This contact earths a servo motor's housing through its power connector. Take the housing's top flat as height zero. The cable's plug needs a 2.8 x 0.8 mm tab, centred 15.2 mm up and pointing rearward; the phase tabs end 8.5 mm behind the plane of their legs, and earth must touch at least 1 mm before them.

The leg runs down that same plane inside a plastic wall 3 mm thick, which ends 15.2 mm below the flat. The next leg is 5.08 mm away on one side. On the other side, 3.9 mm across and 20 mm down, an M3 screw comes forward through a bare boss whose face lies 0.4 mm behind the plane; nobody can reach in to hold a nut. The contact must conduct at least as well as the 0.75 mm copper phase wire. 40,000 a year.

The boss is behind the contact and the screw comes through it, so the contact itself must be the nut. Sheet 0.8 mm thick holds only 1.6 turns of M3 thread. The die therefore draws a collar 1 mm high from the eye and taps it, which gives 1.8 mm, or 3.6 turns. The screw then pulls the eye's flat side onto the boss.

Strip of 2.8 x 0.8 mm has 2.24 mm² of section. Brass C260 conducts about 28 % as well as copper, so it equals 0.63 mm² of copper against the phase wire's 0.44.

The tab reaches 9.7 mm, 1.2 mm beyond the phase tabs, so earth makes first and breaks last. Its tip is chamfered and coined to enter the plug. The eye, 7 mm high, lies wholly below the plastic and turns away from the next leg. Tin plating keeps both contact faces sound.

The model, in OpenSCAD:

```openscad
/*
Earth contact. A screw of its own draws its eye onto a bare boss of the rear housing.

Y is up from the housing's top flat, Z points to the rear from the leg's plane, and X = 0 is the middle of the leg.
EYE_AT and CONTACT_XS count X from the connector's middle instead.
*/

$fn = 96;
eps = 0.01;

// IEC 61210 tab 2.8 x 0.8 at the upper end
CONTACT_PITCH = 5.08;
CONTACT_W = 2.8;
CONTACT_T = 0.8;
CONTACT_BEND_R = 0.8;
BLADE_Y = 15.2;
EARTH_BLADE_L = 9.7;
TAIL_Y = -22.7;
BLADE_CHAMFER = 0.6;
BLADE_BEVEL = 0.15;
// the earth contact's eye, with a tapped M3 collar
EYE_AT = [11.5, -20];
EYE_D = 7;
EYE_COLLAR_H = 1;
CONTACT_XS = [for (k = [0:3]) (k - 1.5) * CONTACT_PITCH];  // U, V, W, earth

eye = [EYE_AT.x - CONTACT_XS[3], EYE_AT.y];
top = EYE_AT.y + EYE_D;

function xy(p) = [p[0], p[1]];
function unit(v) = v / norm(v);

// Arc of radius r in the right-angled corner p, between edges along u and v.
function arc(p, u, v, r, steps = 24) =
    [for (i = [0:steps]) let (a = 90 * i / steps)
        p + r * (u * (1 - sin(a)) + v * (1 - cos(a)))];

// A face through corners [a, b] or [a, b, corner radius].
module shape(points) {
    n = len(points);
    polygon([for (i = [0:n - 1])
        let (p = points[i], c = xy(p),
             u = unit(xy(points[(i + n - 1) % n]) - c),
             v = unit(xy(points[(i + 1) % n]) - c))
        each len(p) == 3 ? arc(c, u, v, p[2]) : [c]]);
}

// A tab that points to the rear, with a chamfered and coined tip, on a leg that runs down into the motor.
module contact_strip(blade_l, tail_y) {
    t = CONTACT_T / 2;
    r = CONTACT_BEND_R;
    tip = CONTACT_T / 2 - BLADE_BEVEL;
    half = CONTACT_W / 2;
    side = [
        [tail_y, -t],
        [BLADE_Y + t, -t, r + CONTACT_T],
        [BLADE_Y + t, blade_l - BLADE_CHAMFER],
        [BLADE_Y + tip, blade_l],
        [BLADE_Y - tip, blade_l],
        [BLADE_Y - t, blade_l - BLADE_CHAMFER],
        [BLADE_Y - t, t, r],
        [tail_y, t]
    ];
    plan = [
        [half, -t - eps],
        [half, blade_l - BLADE_CHAMFER],
        [half - BLADE_CHAMFER, blade_l],
        [-half + BLADE_CHAMFER, blade_l],
        [-half, blade_l - BLADE_CHAMFER],
        [-half, -t - eps]
    ];
    intersection() {
        rotate([90, 0, 90])
            linear_extrude(CONTACT_W + 2 * eps, center = true) shape(side);
        rotate([90, 0, 0])
            linear_extrude(-2 * TAIL_Y, center = true) shape(plan);
    }
}

// The flag at the foot of the earth contact's leg.
module earth_eye() {
    r = EYE_D / 2;
    half = CONTACT_W / 2;
    linear_extrude(CONTACT_T, center = true)
        shape([
            [-half, eye.y - r],
            [eye.x + r, eye.y - r, r - 0.1],
            [eye.x + r, eye.y + r, r - 0.1],
            [half, eye.y + r, 0.5],
            [half, top],
            [-half, top]
        ]);
}

difference() {
    union() {
        contact_strip(EARTH_BLADE_L, top - eps);
        earth_eye();
        translate([eye.x, eye.y, -CONTACT_T / 2 - EYE_COLLAR_H])
            cylinder(d = 3 + CONTACT_T, h = EYE_COLLAR_H + CONTACT_T / 2);
    }
    translate([eye.x, eye.y, -CONTACT_T / 2 - EYE_COLLAR_H - eps])
        cylinder(d = 3, h = CONTACT_T + EYE_COLLAR_H + 2 * eps);
}
```
